We need a toothed rail, 2,000 a year, along which a tape library's robot pulls itself. Datum: library floor z = 0, robot's turning axis at home x = y = 0.

The driving pinion is acetal, 18 teeth, module 0.8, 20°. Its axis is upright at x = 62.8 and travels from y = 67 to 467; its teeth fill z 1.2 to 4.2. A wheel of 12.4 mm radius on the same axis starts at z = 4.2. The pinion pushes with up to 22 N.

The rail must also stop the robot at both ends. Its gearbox has flat walls from z = 4 up, at y = 51 and 98 at home, and reaches x = 100. Nothing else may touch the gearbox's underside at z = 4.

Steel floor, with shoulder screws: shoulder 3.5 x 1.6, head 5.5 x 1.5. Humidity reaches 80%.

The pinion's pitch circle puts the rack's pitch line at x = 70, with the teeth facing the pinion. They stand 3.6 high, 0.4 under the gearbox and 0.6 under the wheel, and mesh over 2.4 mm. At 22 N that gives about 22 / (2.4 x 0.8 x 0.48) = 24 MPa, easy for glass-filled nylon. It also pairs a different plastic with the acetal pinion.

A foot 2.4 thick reaches back to x = 82 and takes nine screws. The nylon swells in damp air, perhaps 0.7 mm at each end. So only the middle hole is round, and the others are slots with 3 mm of slide. For them to slide, the screws mustn't clamp the nylon. The counterbores therefore go down to z = 1.5, which leaves the heads 0.1 of play. With 1.6 of nylon under the heads, just the shoulder's length, there is none, and a moulding that is slightly thick or swollen gets clamped.

The end stops are cross walls 2 mm thick that rise to z = 6.3. Their faces at y = 51 and 498 meet the gearbox after 400 mm. Moulding gives teeth, stops and counterbores together, drawn straight up.

The model, in CadQuery:

```python
"""Floor rack."""

from math import pi, radians, tan
import cadquery as cq

WALL = 2
RIB = 1.5
DRAFT = 0.6
TRACK_H = 3.6
SLED_RUN = 400
COARSE = 0.8
PRESSURE = 20
BACKLASH = 0.05
SLED_N = 18
FIXING_D, FIXING_HOLE, FIXING_Z, FIXING_SLIDE, RACK_FIXINGS = 6, 3.6, 1.5, 3, 9  # for shoulder screws DIN 923 M2.5 x 1.6: shoulder 3.5, head 5.5 x 1.5, with 0.1 of play under the head
FLOOR_RACK_X, FLOOR_RACK_BACK, FLOOR_RACK_FOOT, RACK_FOOT_T, END_STOP_H = 70, 73, 82, 2.4, 6.3
GEARBOX_Y = (51, 98)
SLED_GEAR_3 = (FLOOR_RACK_X - COARSE * SLED_N / 2, 67)


def rack_teeth(module, gap_at, start, end):
    """Corners (along, above the pitch line) of a rack's teeth between start and end, with a gap at gap_at."""
    pitch, slope = pi * module, tan(radians(PRESSURE))
    tip, root = pitch / 4 + BACKLASH / 2 + module * slope, pitch / 4 + BACKLASH / 2 - 1.25 * module * slope
    gaps = [gap_at + k * pitch for k in range(int((start - gap_at) / pitch), int((end - gap_at) / pitch) + 1)]
    return [(g + a, h * module) for g in gaps for a, h in ((-tip, 1), (-root, -1.25), (root, -1.25), (tip, 1))]


RACK_Y = (GEARBOX_Y[0] - 10, GEARBOX_Y[1] + SLED_RUN + 10)
RACK_SCREWS = [((FLOOR_RACK_BACK + FLOOR_RACK_FOOT) / 2, RACK_Y[0] + 17 + k * (RACK_Y[1] - RACK_Y[0] - 34) / (RACK_FIXINGS - 1)) for k in range(RACK_FIXINGS)]

front, rear = GEARBOX_Y[0], GEARBOX_Y[1] + SLED_RUN
row = [(FLOOR_RACK_X - h, y) for y, h in rack_teeth(COARSE, SLED_GEAR_3[1], front + 6, SLED_GEAR_3[1] + SLED_RUN + 10)]
row = row[1:-1]

# The middle fixing is round and places the moulding; the others are slots, in which it grows and shrinks on the steel floor.
middle = len(RACK_SCREWS) // 2
slots = RACK_SCREWS[:middle] + RACK_SCREWS[middle + 1:]
foot = (
    cq.Workplane("XY", origin=(FLOOR_RACK_BACK - RIB, RACK_Y[0], 0))
    .box(FLOOR_RACK_FOOT - FLOOR_RACK_BACK + RIB, RACK_Y[1] - RACK_Y[0], RACK_FOOT_T, centered=False)
    .faces(">Z")
    .workplane(origin=(0, 0, RACK_FOOT_T))
    .pushPoints([RACK_SCREWS[middle]])
    .cboreHole(FIXING_HOLE, FIXING_D, RACK_FOOT_T - FIXING_Z)
    .pushPoints(slots)
    .slot2D(FIXING_SLIDE + FIXING_D, FIXING_D, 90)
    .cutBlind(FIXING_Z - RACK_FOOT_T)
    .pushPoints(slots)
    .slot2D(FIXING_SLIDE + FIXING_HOLE, FIXING_HOLE, 90)
    .cutBlind(-RACK_FOOT_T)
)

teeth = (
    cq.Workplane("XY")
    .polyline([(FLOOR_RACK_BACK, row[0][1]), (FLOOR_RACK_BACK, row[-1][1]), *reversed(row)])
    .close()
    .extrude(TRACK_H)
)

# the sled's end stops
stop_x = (FLOOR_RACK_BACK + FLOOR_RACK_FOOT - 1) / 2
stops = (
    cq.Workplane("XY", origin=(0, 0, RACK_FOOT_T))
    .pushPoints([(stop_x, front - WALL / 2), (stop_x, rear + WALL / 2)])
    .rect(FLOOR_RACK_FOOT - 1 - FLOOR_RACK_BACK, WALL)
    .extrude(END_STOP_H - RACK_FOOT_T, taper=DRAFT)
)

result = foot.union(teeth).union(stops)
```
